On a sludge robot, a flexible suction hose bends each time the nozzle is raised. Each of its ends needs a rigid connection to the stainless slurry line.

- Hose: 76 mm bore, soft PVC. Its end is a plain cuff with a 5 mm wall, free of the wire spiral for about 80 mm.
- Clamp: a T-bolt band 20 mm wide, drawn down to an inside diameter of 85 mm.
- Slurry line: tube of 76 mm with a 2 mm wall, or a bend of the same size, joined end to end.
- The hose full of sludge weighs about 80 N. It tugs and flexes at the joint.
- Suction up to 1 bar: the joint must not draw air.
- 50 m³/h, solids to 20 mm, grit.
- The hose is a wearing part and must come off. 60 a year.

The joint has to grip and seal a soft cuff, yet let go when the hose is changed. I turn a barbed spigot from 304 tube and weld it to the line.

It is 85 mm long, so the whole plain cuff finds support. Four barbs, 10 mm apart, rise to 78 mm diameter from roots of 75 mm. Each has a 6 mm ramp toward the tip, so the cuff slides on, and a steeper back that resists pulling off. They are only 1 mm proud of the hose's bore; soft PVC needs no more under a clamp. The 20 mm band covers two of them and squeezes the cuff from 5 to (85 − 78) / 2 = 3.5 mm over their crests. That seals all round.

The bore is 70 mm, which leaves 2.5 mm of wall under the barbs. Against the line's 72 mm this is a step of 1 mm, small beside 20 mm solids. The flow runs at 3.6 m/s.

The part in FreeCAD (millimetres):

```python
"""Hose tail."""

import FreeCAD as App
import Part
from FreeCAD import Vector

PIPE_D = 76
PIPE_WALL = 2
TAIL_L, BARBS, BARB_L, BARB_H, BARB_ROOT = 85, 4, 10, 1, 0.5


def section(*corners):
    """A half section through (radius, z), to be revolved about Z."""
    points = [Vector(r, 0, z) for r, z in corners]
    return Part.Face(Part.makePolygon(points + points[:1]))


def hose_tail_corners():
    """The outside of a hose tail from its tip to its weld end, as (radius, z)."""
    r = PIPE_D / 2
    barbs = [corner for k in range(BARBS) for corner in ((r - BARB_ROOT, TAIL_L - k * BARB_L), (r + BARB_H, TAIL_L - (k + 0.6) * BARB_L), (r + BARB_H, TAIL_L - (k + 0.8) * BARB_L))]
    return [*barbs, (r - BARB_ROOT, TAIL_L - BARBS * BARB_L), (r, TAIL_L - (BARBS + 0.6) * BARB_L), (r, 0)]


bore = PIPE_D / 2 - PIPE_WALL - 1
profile = section((bore, 0), (bore, TAIL_L), *hose_tail_corners())

result = profile.revolve(Vector(0, 0, 0), Vector(0, 0, 1), 360)
Part.show(result)
```
